To raise a robot's light arm, this lever pulls a 0.8 mm nylon line, looped on a 1.5 mm pin 55 mm from its turning axis. That axis is the datum: there a hexagonal brass hub, 5 mm across flats and 4 mm long, brings up to 0.27 N m, and the lever swings in a housing slot 4.5 mm wide. The housing is cleared to 8.1 mm all round the axis for a bevel gear, so both stops lie farther out. At the lowest position the slot's floor, whose plane passes 4.2 mm from the axis, must stop it from below; at the highest, a radial face in the housing, 170° round from the lever's line and open to 9.4 mm from the axis, must stop it instead. Six thin wires are tied along it, and 35 are needed a year for indoor use.

A plain bar does most of the work: 4 mm thick to run freely in the slot, with an end radius of 4.2 mm at the hub, tapering to 3 mm at the line. Its straight underside, ahead of the hub, meets the slot's floor. I print it in PA12, light and tough enough for knocks, with no tool needed.

For the upper stop a short finger stands out behind the axis, with its lower face 170° from the lever's line and a reach of 9.2 mm, 1.1 mm beyond the cleared room. If only its tip touched, 0.27 N m would press with about 29 N and bend its root at roughly 23 MPa.

The hub fits a hexagonal hole with 0.15 mm of play for adhesive, so six flats share the torque.

At the far end the bar thickens to 6 mm and is slotted 1.8 mm wide. The line's loop sits between the two cheeks, so the pin is held on both sides and the line pulls in the lever's own plane. The pin's seat is reamed to 1.55 mm; that leaves the pin 0.05 mm loose, so it is glued into both cheeks.

CAD program (CadQuery, mm):

```python
"""Lever."""

import math
import cadquery as cq

BED = 0.15
LEVER_L = 55
LEVER_W = 4


def polar(r, angle):
    return r * math.cos(math.radians(angle)), r * math.sin(math.radians(angle))


def bar(length, r0, r1):
    """A bar along x with round ends of two radii."""
    lean = math.degrees(math.acos((r0 - r1) / length))
    (ax, ay), (bx, by) = polar(r0, lean), polar(r1, lean)
    return (
        cq.Workplane("XY")
        .moveTo(ax, -ay)
        .lineTo(length + bx, -by)
        .threePointArc((length + r1, 0), (length + bx, by))
        .lineTo(ax, ay)
        .threePointArc((-r0, 0), (ax, -ay))
        .close()
    )


LEVER_ENDS = (4.2, 3)
TAIL_AT, TAIL_R, TAIL_W = 170, 9.2, 2.6  # the lever's stop finger: its lower face from the lever's line, its reach and its width
LEVER_HEX, LINE_PIN_HOLE = 5, 1.55

lever = bar(LEVER_L, *LEVER_ENDS).extrude(LEVER_W).translate((0, 0, -LEVER_W / 2))

tail_angle = math.degrees(math.asin(TAIL_W / TAIL_R))
tail = (
    cq.Workplane("XY", origin=(0, 0, -LEVER_W / 2))
    .moveTo(0, 0)
    .lineTo(0, -TAIL_W - 1)
    .lineTo(*polar(TAIL_R, -tail_angle))
    .threePointArc(polar(TAIL_R, -tail_angle / 2), (TAIL_R, 0))
    .close()
    .extrude(LEVER_W)
    .rotate((0, 0, 0), (0, 0, 1), TAIL_AT)
)

fork = bar(6, 3.2, 3.1).extrude(6).translate((LEVER_L - 6, 0, -3))
slot = cq.Workplane("XY").box(9, 8, 1.8).translate((LEVER_L - 0.5, 0, 0))

hexagon = (
    cq.Workplane("XY", origin=(0, 0, -3))
    .polygon(6, 2 * (LEVER_HEX + BED) / math.sqrt(3))
    .extrude(6)
)
pin_hole = cq.Workplane("XY", origin=(LEVER_L, 0, -3)).circle(LINE_PIN_HOLE / 2).extrude(6)

result = lever.union(tail).union(fork).cut(slot).cut(hexagon).cut(pin_hole)
```
